The toy spaceman's pack has to hold his three LR44 cells (11.6 across, 5.4 high) and let him hang from a 3 mm cord.

Datum: the torso's flat back, on the centreline, level with the cells' axis. The cells lie in a row across the figure, their axis 4.3 behind the back. A window in the back, 22.9 wide and 11.9 high, gives 3 mm of depth. Tapping screws, 2 × 6, come from inside the torso and reach 4.4 behind its back, at 7.2 either side, 8.6 down, and at 5 either side, 8.2 up.

A contact plate, 0.3 thick and 12.6 wide, stands at each end with its outer face 10 from the centreline. Its 2.4 wide tag must reach into the torso.

A separate door closes the rear. Its tongue, 5.4 wide, hooks upward from 9.2 to 11.1 above the datum. Its M2 screw sits 11.1 below, its tip 1.6 behind the back, and is opened at every cell change. The door's boss round this screw ends 4.6 behind the back in a cone, 4.2 across and widening to 6.

The box leaves 22 mm behind the back. 200,000 a year; side cores are unwelcome.

Everything here can face either the back or the rear, so one ABS moulding opens front to rear without side cores.

The cells lie in a U-shaped trough 12 wide, 0.2 clear of them all round. Its 1.2 wall bulges 2.9 into the torso's window, so the pack stands out only 11.7. Pockets beside the trough core out the tray, and reach below the cells' middle so that a fingernail can lift them. Plus, minus and a cell's outline are sunk in the floor.

Grooves 0.5 wide hold the contact plates, and slots in the floor pass their tags. The torso's screws cut into plain pilot holes of 1.6.

The door's screw is used again and again, so it runs in a brass insert, 3 × 3, set with heat. The hole goes on 1.6 beyond the insert to take molten plastic. It is 2.7 across, so the brass melts 0.15 into the plastic all round. In a hole of 3, as wide as the insert, it would melt into nothing and could turn or pull out, and the door would no longer keep a child from the cells. A brow above the trough takes the tongue.

The frame, 4 thick, rises into a loop with an opening 4.5 high for the cord.

The model, in CadQuery:

```python
"""Backpack. The brief's datum lies at (0, 11, 106.2); +y points to the rear and +z up."""

import math
import cadquery as cq


def oblong(a0, a1, b0, b1):
    return [(a0, b0), (a1, b0), (a1, b1), (a0, b1)]


def whole(half):
    """A symmetric outline from its half at a >= 0."""
    return [*half, *((-a, b) for a, b in half[::-1] if a)]


WALL = 1.6
DRAFT = 1.5  # degrees
SINK = 0.4  # a pocket's cutter starts this far outside the rear face
SCREW_L = 6
PILOT_D = 1.6
TIP_ROOM = 0.7
BACK_Y = 11
PACK_Y, PACK_Z, PACK_RAKE, PACK_BACK_Y = 17, 108, 0.2, 22.7  # the raked middle plane of the frame; the rear face
PACK_FRAME = whole([(6.5, 90.6), (12.8, 99.6), (13.7, 114), (12, 120.4), (9, 126.4)])
PACK_GRIP = whole([(9.4, 119), (7.8, 123.5)])
PACK_FRAME_T = 4
PACK_FACE = whole([(5.6, 91.6), (11.6, 100.2), (11.8, 113), (8, 116.4)])  # against the back
PACK_WAIST = whole([(5.9, 91.1), (12.2, 100), (12.9, 114.2), (11, 118.6)])
PACK_BACK = whole([(5.6, 91.9), (11.7, 100.2), (12.4, 114), (10.6, 118.5)])  # the door, and the brow above it
PACK_SCOOP = oblong(-6.8, 6.8, 116.9, 121)  # behind the head
CELL_Y, CELL_Z, TROUGH_D, TROUGH_X, TROUGH_WALL = 15.3, 106.2, 12, 10.1, 1.2
MARK_X, MARK_L, MARK_LINE, MARK_DEPTH = 6.2, 3.2, 0.6, 0.25  # plus, minus and a cell's outline, sunk in the trough
DOOR_Z = 115.4
DOOR_T = 1.4
DOOR_PLAY = 0.15
TONGUE_W = 5.4
TONGUE_L = 1.9
POCKET_FLOOR_Y, NOTCH_Z = 12.5, 114.1  # the pockets beside the trough are the nail notches too: they reach below the cells' middle
LOW_POCKET = whole([(4.7, 93), (6.3, 95.2), (5, 96.4), (5, CELL_Z)])
TOP_POCKET, CORNER_POCKET = oblong(-10.8, 10.8, 113.8, 115.5), [(7.2, 114), (10.2, 114), (8.9, 115.3), (7.2, 115.3)]
PACK_SCREWS = ((-7.2, 97.6), (7.2, 97.6), (-5, 114.4), (5, 114.4))
INSERT_HOLE_D = 2.7  # the insert is 3 across, and melts 0.15 into the wall all round
INSERT_Y = 15.6
INSERT_BOSS_D = 6.4
DOOR_SCREW_Z = 95.1
DOOR_BOSS_D = 6
DOOR_CONE_D, DOOR_CONE_ANGLE = 4.2, 25  # the end of the door's boss centres in a cone over the insert
CONTACT_X = 10
GROOVE_W = 0.5
WING_PLAY = 0.15
WING_W = 12.6
WING_Y = (12.6, 17.2)
TAG_SLOT = (0.6, 2.8)
LEAN = math.tan(math.radians(DRAFT))


def inset(outline, by):
    """An outline with each corner drawn in by the same amount."""
    corners = [cq.Vector(*p) for p in outline]
    way = math.copysign(1, sum(p.cross(q).z for p, q in zip(corners, corners[1:] + corners[:1])))
    out = []
    for before, p, after in zip(corners[-1:] + corners, corners, corners[1:] + corners[:1]):
        n1, n2 = (cq.Vector(-d.y, d.x).normalized() * way for d in (p - before, after - p))
        moved = p + (n1 + n2) * (by / (1 + n1.dot(n2)))
        out.append((moved.x, moved.y))
    return out


def ring(at, outline, height, corner=0):
    """An outline laid at this height, its corners rounded over this length."""
    points = [at(a, b, height) for a, b in outline]
    if not corner:
        return cq.Wire.makePolygon(points, close=True)

    def toward(p, q):
        return p + (q - p) * min(corner / (q - p).Length, 0.45)

    bends = [
        (toward(p, before), p, toward(p, after))
        for before, p, after in zip(points[-1:] + points, points, points[1:] + points[:1])
    ]
    edges = []
    for bend, following in zip(bends, bends[1:] + bends[:1]):
        edges += [cq.Edge.makeBezier(list(bend)), cq.Edge.makeLine(bend[2], following[0])]
    return cq.Wire.assembleEdges(edges)


def loft(wires):
    """A ruled solid through these wires."""
    return cq.Workplane(obj=cq.Solid.makeLoft(wires, True))


def plate(at, outline, top, bevel=0, foot=-SINK, corner=0):
    """A flat-topped plate with drafted sides and, if asked, a bevelled edge."""
    tall = top - bevel
    layers = [(inset(outline, -LEAN * (tall - max(foot, 0))), foot), (outline, tall)]
    if bevel:
        layers.append((inset(outline, bevel), top))
    return loft([ring(at, line, h, corner) for line, h in layers])


def cone(x, z, low, high, r_low, r_high):
    """A round, tapered pin or hole along the pull."""
    return cq.Workplane(obj=cq.Solid.makeCone(r_low, r_high, high - low, cq.Vector(x, low, z), cq.Vector(0, 1, 0)))


def pilot(x, z, mouth, floor, d=PILOT_D):
    """A cored hole with a little draft, d across at half its depth."""
    taper = (floor - mouth) * LEAN / 5
    return cone(x, z, mouth, floor, d / 2 + taper, d / 2 - taper)


def pack_middle(z):
    return PACK_Y + PACK_RAKE * (z - PACK_Z)


def pack_at(x, z, h):
    return cq.Vector(x, pack_middle(z) + h, z)


def flat_at(x, z, y):
    return cq.Vector(x, y, z)


def trough(d, x, top_y):
    """The cells' U-shaped room, open to the rear, with draft."""
    flare = LEAN * (top_y - CELL_Y)
    sections = []
    for way in (-1, 1):

        def edge(y, z):
            return cq.Vector(way * (x + LEAN * 0.6 * (y - CELL_Y)), y, CELL_Z + z)

        low, high = edge(CELL_Y, -d / 2), edge(CELL_Y, d / 2)
        corners = [high, edge(top_y, d / 2 + flare), edge(top_y, -d / 2 - flare), low]
        arc = cq.Edge.makeThreePointArc(low, edge(CELL_Y - d / 2, 0), high)
        lines = [cq.Edge.makeLine(p, q) for p, q in zip(corners, corners[1:])]
        sections.append(cq.Wire.assembleEdges([arc, *lines]))
    return loft(sections)


def trough_bulge():
    """The trough's outside, where it stands in the torso's back."""
    r, half = TROUGH_D / 2 + TROUGH_WALL, TROUGH_X + TROUGH_WALL
    room = cq.Workplane("XY").box(40, BACK_Y + 1, 130, centered=(True, False, False))
    return cq.Workplane("YZ", origin=(-half, CELL_Y, CELL_Z)).circle(r).extrude(2 * half).intersect(room)


def pack_brow():
    """The outside of the brow, above the door and behind the frame."""
    behind = cq.Plane(pack_at(0, PACK_Z, PACK_FRAME_T / 2 - 0.5), cq.Vector(1, 0, 0), cq.Vector(0, 1, -PACK_RAKE))
    return (
        plate(flat_at, PACK_BACK, PACK_BACK_Y, 0.4, POCKET_FLOOR_Y, 1.5)
        .intersect(cq.Workplane(behind).rect(400, 400).extrude(200))
        .intersect(cq.Workplane("XY", origin=(0, 0, DOOR_Z + DOOR_PLAY)).rect(400, 400).extrude(200))
    )


def pack_pocket(outline, floor_y):
    """A pocket that opens to the rear."""
    return plate(lambda x, z, h: flat_at(x, z, PACK_BACK_Y - h), outline, PACK_BACK_Y - floor_y)


def tongue_window():
    """The room for the door's tongue, which runs out to the front."""
    half, low = TONGUE_W / 2 + DOOR_PLAY, DOOR_Z + DOOR_PLAY
    end_y, top = PACK_BACK_Y - DOOR_T - DOOR_PLAY, DOOR_Z + TONGUE_L + 0.2
    fall = LEAN * (end_y - BACK_Y + 1)
    return loft([
        ring(flat_at, oblong(-half - more, half + more, low - more / 2, top + more), y)
        for y, more in ((end_y, 0), (BACK_Y - 1, fall))
    ])


def door_cone(grow=0):
    """The end of the door's boss, or its seat."""
    rise = (DOOR_BOSS_D - DOOR_CONE_D) / 2 / math.tan(math.radians(DOOR_CONE_ANGLE))
    return cone(0, DOOR_SCREW_Z, INSERT_Y, INSERT_Y + rise, DOOR_CONE_D / 2 + grow, DOOR_BOSS_D / 2 + grow)


def polarity_marks():
    """Plus, a cell's outline and minus, in the trough's floor."""
    body, cap = MARK_L / 2, MARK_L / 2 - MARK_LINE
    return (
        cq.Workplane("XZ", origin=(0, CELL_Y, CELL_Z))
        .rect(MARK_L, 2 * MARK_L)
        .rect(2 * cap, 2 * (MARK_L - MARK_LINE))
        .extrude(TROUGH_D)
        .pushPoints([(body + MARK_LINE / 2, 0)])
        .rect(MARK_LINE, MARK_L)
        .extrude(TROUGH_D)
        .pushPoints([(-MARK_X, 0), (MARK_X, 0)])
        .rect(MARK_L, MARK_LINE)
        .extrude(TROUGH_D)
        .pushPoints([(-MARK_X, 0)])
        .rect(MARK_LINE, MARK_L)
        .extrude(TROUGH_D)
        .intersect(trough(TROUGH_D + 2 * MARK_DEPTH, TROUGH_X, PACK_BACK_Y))
    )


half, notch = PACK_FRAME_T / 2, TONGUE_W / 2 + DOOR_PLAY
layers = ((0.8, -half), (0.15, -half + 0.8), (0, 0), (0.15, half - 0.8), (0.8, half))
tip_y, wing = BACK_Y - WALL + SCREW_L + TIP_ROOM, WING_W / 2 + WING_PLAY

frame = loft([ring(pack_at, inset(PACK_FRAME, by), h, 2.6) for by, h in layers])
grip = loft([ring(pack_at, inset(PACK_GRIP, -by * 0.5), h * 1.05, 1.4) for by, h in layers])
pack = (
    loft([ring(flat_at, PACK_FACE, BACK_Y, 1.5), ring(pack_at, PACK_WAIST, 0, 1.5)])
    .cut(plate(flat_at, PACK_SCOOP, PACK_BACK_Y, foot=BACK_Y - 1, corner=1.5))
    .union(frame)
    .cut(grip)
)

# the brow over the door, the cell trough and the pockets that core the tray out
boss_top = INSERT_Y + 0.9
insert_boss = cone(
    0, DOOR_SCREW_Z, BACK_Y, boss_top, INSERT_BOSS_D / 2 + LEAN * (boss_top - BACK_Y), INSERT_BOSS_D / 2
)
pack = (
    pack.union(pack_brow())
    .union(trough_bulge())
    .cut(trough(TROUGH_D, TROUGH_X, PACK_BACK_Y + 1))
    .cut(polarity_marks())
    .cut(pack_pocket(LOW_POCKET, POCKET_FLOOR_Y).cut(insert_boss))
    .cut(pack_pocket(oblong(-notch, notch, CELL_Z, NOTCH_Z), POCKET_FLOOR_Y))
    .cut(pack_pocket(TOP_POCKET, tip_y + 1.1))
    .cut(pack_pocket(CORNER_POCKET, POCKET_FLOOR_Y + 1.5).mirror("YZ", union=True))
)
for x, z in PACK_SCREWS:
    pack = pack.cut(pilot(x, z, BACK_Y - 1, min(tip_y, pack_middle(z) + half - 1)))

# grooves for the contacts' wings, and slots for their tags
groove = pack_pocket(
    oblong(CONTACT_X + 0.05 - GROOVE_W, CONTACT_X + 0.05, CELL_Z - wing, CELL_Z + wing), WING_Y[0]
)
tag_x = CONTACT_X - TAG_SLOT[0] / 2
tag_slots = cq.Workplane("XZ").pushPoints([(-tag_x, CELL_Z), (tag_x, CELL_Z)]).rect(*TAG_SLOT).extrude(-BACK_Y)
pack = pack.cut(groove.mirror("YZ", union=True)).cut(tag_slots)

# the door's tongue hooks under the brow, and its screw runs into the insert, whose hole goes through to take the melt and the screw's tip
insert_hole = (
    cq.Workplane("XZ", origin=(0, BACK_Y - 1, DOOR_SCREW_Z))
    .circle(INSERT_HOLE_D / 2)
    .extrude(-(INSERT_Y + 0.1 - (BACK_Y - 1)))
)
pack = pack.cut(tongue_window()).cut(door_cone(0.05)).cut(insert_hole)

result = pack
```
